A forklift robot's chassis is a tray welded from plate. This cross wall separates a wheel's bay from the bay for its electrics. x runs outward from the robot's centreline, z up from the floor.

- It closes the tray between the spine wall's face at x = 322 and the skirt's at x = 686.5 mm, from the floor plate at z = 47 to the deck's underside at z = 325.
- The spine wall is 10 mm thick and may be cut.
- M5 deck screws come down at x = 430 and 650.
- Cable looms cross at x = 470 to 605, z = 280 to 315, and are laid in from above. A rubber trim for 10 mm plate clips over the edge under them; it reaches 6 mm onto each face and stands 2 mm into the opening.
- A wheel mounting ledge, 15 mm thick with its top at z = 305, joins the wall from x = 322 to 440 and brings about 5 kN.
- The welder has no elaborate jig.
- Dry halls; 360 a year.

The wall has to carry a ledge at one end and let looms drop in beside it. It is laser cut from 10 mm S235, thick enough to take the M5 deck threads in its top edge.

The cable notch runs from x = 450 to 630 and down to z = 266, with 20 mm corner radii. It starts 10 mm past the ledge, so the ledge meets full plate. A window of 244.5 × 119 mm below saves weight and leaves 60 mm of plate under the notch and beside the spine wall. If the strip beside the spine wall took the whole ledge load alone, it would see 5,000 / (60 × 10) = 8.3 MPa, and bending too, as the ledge's middle lies 29 mm off the strip's: 5,000 × 29 / (10 × 60² / 6) = 24.2 MPa. Together that is 32.5 MPa, far below the 235 MPa at which S235 yields.

A tab, 50 mm high and 9 mm long, enters a slot in the spine wall. It sets height and place, so the plates hold each other for welding.

The part in OpenSCAD (millimetres):

```openscad
// Bulkhead.

$fn = 96;
eps = 0.01;

PITCH = 0.8;  // M5
TAP_DRILL = 4.2;
BODY_W = 1385;
BELLY_Z = 35;  // ground clearance and plate
BELLY_T = 12;
PAN = BELLY_Z + BELLY_T;
WALL_T = 10;
SKIRT_T = 6;
WALL_TOP = 325;
SLOT_X = 312;
BAY_X = [SLOT_X + WALL_T, BODY_W / 2 - SKIRT_T];
CABLE_NOTCH = [450, 630, 266];
BULKHEAD_TAB = [230, 280];  // stands in a slot of the spine wall, and holds both plates square and in place for welding
DECK_BULKHEAD_X = [430, 650];

module rect(x0, x1, y0, y1, radius = 0) {
    translate([x0 + radius, y0 + radius])
        offset(r = radius)
            square([x1 - x0 - 2 * radius, y1 - y0 - 2 * radius]);
}

// Goes down from the origin.
module drill(d, depth) {
    translate([0, 0, -depth])
        cylinder(d = d, h = depth + eps);
}

// A thread of that depth, with the tap drill three pitches deeper.
module tap_blind(size, depth) {
    drill(size, depth);
    drill(TAP_DRILL, depth + 3 * PITCH);
}

module wall_profile() {
    difference() {
        rect(BAY_X[0], BAY_X[1], PAN, WALL_TOP);
        rect(CABLE_NOTCH[0], CABLE_NOTCH[1], CABLE_NOTCH[2], WALL_TOP + 50, 20);
        rect(BAY_X[0] + 60, BAY_X[1] - 60, PAN + 40, CABLE_NOTCH[2] - 60, 50);
    }
    rect(SLOT_X + 1, BAY_X[0] + eps, BULKHEAD_TAB[0], BULKHEAD_TAB[1]);
}

difference() {
    rotate([90, 0, 0])
        linear_extrude(WALL_T, center = true)
            wall_profile();
    for (x = DECK_BULKHEAD_X)
        translate([x, 0, WALL_TOP])
            tap_blind(5, 12);
}
```
